- Job: closes one side of a removable sheet-steel hood over a cranked arm, and holds the hood to that arm.
- Datum: y from the X-ray axis, z from the collimator's top, x from the arm's middle.
- Hood sheet: ends at x = 181. Its profile runs through (y, z) = (1051, −40), (800, −10), (500, 135) and (272, 168), with corner radii of 20, 200, 200 and 20.
- Arm side: inner face at x = 183. Its upper edge is level at z = 92 from y = 272 to 475, falls to z = −85 at y = 770, and runs on level. These two corners have radii of 120 and 160.
- M4 screws come through the arm side at (330, 73) and (980, −104). Nobody can reach behind to hold a nut.
- No load but handling. 60 a year, painted, indoors.

Between the hood's edge and the arm's side there are just 2 mm, so the cheek is a flat sheet of 1.5 mm DC01, with its inner face at x = 181. It welds to the steel hood and slides down inside the arm. Sheet of 2 mm would have no play to do so: over both cheeks the hood would measure 366 mm, just what lies between the arm's sides, and four coats of paint of some 0.07 mm would make it about 0.3 mm too wide. The 1.5 mm sheet leaves 0.5 mm a side, or about 0.35 mm after painting, and the screws draw the lap out against the arm.

Its upper edge follows the hood's profile, radii included, so the seam can be welded and dressed without a step. Its lower edge follows the arm's upper edge 30 mm further down. That lap hides the joint and gives the screws something to pull on: they lie 19 mm below the arm's edge, 11 mm inside the lap.

Since the inside can't be reached, each screw gets a self-clinching M4 nut, pressed into a 5.4 mm hole. The laser cuts the outline, the holes are drilled in a jig, and there is no bend.

The part in CadQuery (millimetres):

```python
"""Hood cheek."""

import math
import cadquery as cq

SKIN = 2
ARM_HALF = 195
ARM_SIDE_T = 12
ARM_ROOT = 1053
ARM_TIP = 272
ARM_INSIDE = ARM_HALF - ARM_SIDE_T
ARM_OVER = [(ARM_TIP, 92), (475, 92, 120), (770, -85, 160), (ARM_ROOT, -85)]
HOOD_LINE = [(ARM_ROOT - 2, -85), (ARM_ROOT - 2, -40, 20), (800, -10, 200), (500, 135, 200), (ARM_TIP, 168, 20), (ARM_TIP, 62)]
HOOD_LAP = 30
CHEEK_T = 1.5  # less than the 2 mm between hood and arm, so that the painted hood slides in
CLINCH_HOLE = 5.4  # for a self-clinching nut M4
HOOD_SCREWS = [(330, ARM_OVER[0][1] - 19), (980, ARM_OVER[-1][1] - 19)]

# The lower edge runs HOOD_LAP below the top of the arm, round the same centres
(y1, z1, r1), (y2, z2, r2) = ARM_OVER[1:3]
shift = HOOD_LAP * math.tan(math.atan2(z1 - z2, y2 - y1) / 2)

# (y, z), or (y, z, radius) where the corner is rounded
corners = [
    (HOOD_LINE[0][0], ARM_OVER[-1][1] - HOOD_LAP),
    *HOOD_LINE[1:-1],
    (ARM_TIP, ARM_OVER[0][1] - HOOD_LAP),
    (y1 - shift, z1 - HOOD_LAP, r1 - HOOD_LAP),
    (y2 - shift, z2 - HOOD_LAP, r2 + HOOD_LAP),
]

cheek = (
    cq.Workplane("YZ", origin=(ARM_INSIDE - SKIN, 0, 0))
    .polyline([c[:2] for c in corners])
    .close()
    .extrude(CHEEK_T)
)
for y, z, radius in [c for c in corners if len(c) > 2]:
    corner = cq.selectors.NearestToPointSelector((ARM_INSIDE - SKIN + CHEEK_T / 2, y, z))
    cheek = cheek.edges("|X").edges(corner).fillet(radius)

holes = (
    cq.Workplane("YZ", origin=(ARM_INSIDE - SKIN - 1, 0, 0))
    .pushPoints(HOOD_SCREWS)
    .circle(CLINCH_HOLE / 2)
    .extrude(CHEEK_T + 2)
)

result = cheek.cut(holes)
```
